A chain idler on our robot's drive has to stand off its mounting plate. Design the spacer between them.

Datum is the plate's face. The idler's bearing has an inner ring 18 mm in outside diameter, whose near end is 16.4 mm from the plate. The turning sprocket round it has a 19 mm bore and begins 2 mm further out; the spacer mustn't touch it. An M12 bolt of class 8.8 runs through plate, spacer and ring. In the plate it passes a slot 13 mm wide, along which the idler is adjusted.

The chain loads the idler with up to 2.1 kN, square to the bolt, 24.4 mm from the plate. Damp, with chain oil and grit. We need 40 a year.

The chain tries to tip the idler with 2,100 × 0.0244 = 51 N m, so the foot should be wide. At 26 mm in diameter it bears 6.5 mm on either side of the slot. Along the slot it bears out to 11 mm from the bolt, which must then pull with at least 51 / 0.011 = 4.6 kN to keep it from tipping. Sliding asks for more: the chain also pushes the idler along the slot, where friction alone holds it. Counting only the foot's face, at 0.1 for oily steel, the bolt must pull with 2.1 / 0.1 = 21 kN. Tightened to 80 N m, an M12 of class 8.8 pulls with about 80 / (0.2 × 0.012) = 33 kN, so it holds, but only if it is tightened with a torque wrench.

The other end has to be small. A 17.5 mm nose bears on the 18 mm inner ring alone and stays clear of the sprocket. A 45 degree cone joins the two, above a foot 6 mm thick.

It is turned and parted from C45 bar, faced on its foot so that the 16.4 mm length keeps the chain in line, and zinc-plated. The bore is 12.2 mm, close on the bolt.

The model, in FreeCAD:

```python
"""Idler spacer. Its nose bears on the inner ring alone."""

import FreeCAD as App
import Part
from FreeCAD import Vector

INNER_X = 215
PLATE_T = 5
INNER_FACE = INNER_X - PLATE_T / 2  # inboard face of the inner bearing plates and motor plates
OUTPUT_COLLAR = 8
TOOTH_W = 7.2
DRIVE_HUB_L = 25
LONG_LINE = INNER_FACE + OUTPUT_COLLAR + DRIVE_HUB_L - TOOTH_W / 2
IDLER_RING_D = 18
IDLER_RING_W = 16
IDLER_SPACER_D, IDLER_SPACER_L = 26, LONG_LINE - IDLER_RING_W / 2 - INNER_FACE - PLATE_T


def half_section(*points):
    """The closed outline (radius, z) of a round piece, to be revolved about z."""
    corners = [Vector(r, 0, z) for r, z in points]
    return Part.Face(Part.makePolygon(corners + corners[:1]))


IDLER_SPACER_BORE, IDLER_NOSE_D, IDLER_FOOT_L = 12.2, IDLER_RING_D - 0.5, 6

bore, foot, nose = IDLER_SPACER_BORE / 2, IDLER_SPACER_D / 2, IDLER_NOSE_D / 2
outline = half_section((bore, 0), (foot, 0), (foot, IDLER_FOOT_L), (nose, IDLER_FOOT_L + foot - nose), (nose, IDLER_SPACER_L), (bore, IDLER_SPACER_L))

result = outline.revolve(Vector(0, 0, 0), Vector(0, 0, 1), 360)
Part.show(result)
```
